Crews fill a drone's spray tank in the field from cans and buckets. This part sits in the filler neck and keeps lumps and straw from the pump. Depths are measured down from the neck's rim.

- Neck: 46 mm bore, widened to 49 mm for the first 1.6 mm. The screw cap's gasket closes on the rim, so nothing may stand above it.
- The tank's floor slopes under the neck; below the basket it lies 58 to 70 mm under the rim.
- Hold back lumps larger than 1.5 mm.
- Pass 10 L in a minute, while the tank's air escapes by the same neck.
- Lift out by hand for rinsing.
- Crop chemicals; 100 a year.

A basket with many fine slots would need a costly mould, which 100 a year don't repay. Printed in PA12 powder, it needs neither mould nor supports.

The rim is 48.4 mm across and 1.2 mm thick, so it drops into the widened seat and stays 0.4 mm under the neck's edge. The basket hangs 32 mm below it, well off the tank's floor, and narrows from 43 to 37 mm so that it lifts out easily. Powder prints vary by some 0.3 mm, so a rim drawn 1.5 mm thick could stand 0.2 mm above the neck's edge and push against the cap's gasket; drawn at 1.2 mm, even a thick one stays 0.1 mm below the edge.

The slots are 1 mm wide. The 24 in the side are 26 mm high and alone give 624 mm², so 10 L/min passes at about 0.3 m/s; more slots in the floor let it drain.

Air needs its own way out. The basket is 3 mm smaller than the bore, and six notches, 5 mm wide, open the rim above that gap.

CAD program (build123d, mm):

```python
"""Strainer. z = 0 is the underside of its rim, 1.6 mm below the neck's rim."""

from build123d import *

RIM_SEAT_D = 49
STRAINER_D, STRAINER_H, STRAINER_WALL, STRAINER_TAPER = 43, 32, 1.5, 3
STRAINER_RIM_T = 1.2  # a print may come out 0.3 thicker, and the seat is 1.6 deep
STRAINER_SLOT, STRAINER_SLOTS, STRAINER_BAND, AIR_NOTCH, AIR_NOTCHES = 1, 24, 3, 5, 6  # the tank's air leaves round the basket and by the notches in its rim


def half_section(points):
    """The half section of a round piece through (r, z) or (r, z, chamfer)."""
    with BuildSketch(Plane.XZ) as sketch:
        Polygon(*[p[:2] for p in points], align=None)
        for r, z, size in (p for p in points if len(p) == 3):
            chamfer(sketch.vertices().sort_by_distance((r, z, 0))[0], size)
    return sketch.sketch


r, rim = STRAINER_D / 2, RIM_SEAT_D / 2 - 0.3
with BuildPart() as strainer:
    revolve(half_section([(0, -STRAINER_H), (r - STRAINER_TAPER, -STRAINER_H), (r, 0), (rim, 0), (rim, STRAINER_RIM_T), (r - STRAINER_WALL, STRAINER_RIM_T),
                          (r - STRAINER_TAPER - STRAINER_WALL, STRAINER_WALL - STRAINER_H), (0, STRAINER_WALL - STRAINER_H)]))
    with BuildSketch(Plane.XY.offset(-STRAINER_H)):
        with GridLocations(2.6, 0, 11, 1):
            Rectangle(STRAINER_SLOT, STRAINER_D)
        Circle(r - 6, mode=Mode.INTERSECT)
        Rectangle(STRAINER_D, 3, mode=Mode.SUBTRACT)
    extrude(amount=STRAINER_WALL, mode=Mode.SUBTRACT)
    with Locations((0, 0, -STRAINER_H / 2)):
        with PolarLocations(r, STRAINER_SLOTS):
            Box(r, STRAINER_SLOT, STRAINER_H - 2 * STRAINER_BAND, mode=Mode.SUBTRACT)
    with PolarLocations(r + STRAINER_WALL / 3, AIR_NOTCHES):
        Box(AIR_NOTCH, AIR_NOTCH, STRAINER_RIM_T, align=(Align.MIN, Align.CENTER, Align.MIN), mode=Mode.SUBTRACT)

result = strainer.part
```
